When the gantry of a sheet router brakes, it pushes its bed lengthwise and tries to rack the legs. A low member between neighbouring legs has to prevent that.

- Legs are 100 mm square at 1600 mm pitch, three to a side; the member is welded between their facing sides.
- Its middle lies 175 mm above the floor.
- Braking puts up to 4.3 kN on one side of the bed. Worked down, that bends an outer end of the member with 550 N·m.
- On the left side the arms of a cable tray, 40 mm wide, are welded across its top. Measured from the front end, they stand at 1090 mm on the front member, and at 510 and 1430 mm on the rear one.
- The frame is stress-relieved in a furnace.
- 600 a year.

The member works as the lower rail of a portal frame, so its bending strength at the welds decides the section. An 80 × 80 × 6 tube in S235 has a section modulus of about 38,100 mm³. At 550 N·m that gives 14 MPa, low enough for a welded joint that is loaded at every stop.

The length is the leg pitch less one leg: 1600 − 100 = 1500 mm, sawn square. At 80 mm the tube just covers the flat of the leg, whose corners are rounded to a 10 mm radius. The side welds run on the start of that rounding; it falls away by only 1.3 mm over the first 5 mm, so an ordinary fillet weld still fills the corner. Its flat top takes the tray arms wherever they fall, so front and rear members are the same piece.

Both ends are closed by the legs. One 6 mm hole in the middle of the underside vents the tube, and it is the only hole.

The part in CadQuery (millimetres):

```python
"""Stretcher. It lies along y, with z up; the origin is in its middle, and its front end is at y = -750."""

import cadquery as cq

VENT_D = 6  # in the underside of each tube that is welded shut
BED_L = 3520
LEG_TUBE_H = 100
CROSS_TUBE_W, CROSS_TUBE_H, CROSS_TUBE_WALL, CROSS_TUBE_R = 80, 80, 6, 10
LEG_Y = 160
LEG_YS = (LEG_Y, BED_L / 2, BED_L - LEG_Y)
STRETCHER_L = LEG_YS[1] - LEG_Y - LEG_TUBE_H


def hollow(w, h, wall, r, length):
    """A rectangular tube along y."""
    core = cq.Workplane("XY").box(w - 2 * wall, length, h - 2 * wall).edges("|Y").fillet(r - wall)
    return cq.Workplane("XY").box(w, length, h).edges("|Y").fillet(r).cut(core)


def vent(h, wall, y=0):
    """Lets air and steam out of a level tube while it is welded and stress-relieved."""
    return cq.Workplane("XY", origin=(0, y, -h / 2 - 1)).circle(VENT_D / 2).extrude(wall + 2)


tube = hollow(CROSS_TUBE_W, CROSS_TUBE_H, CROSS_TUBE_WALL, CROSS_TUBE_R, STRETCHER_L).cut(
    vent(CROSS_TUBE_H, CROSS_TUBE_WALL)
)

result = tube
```
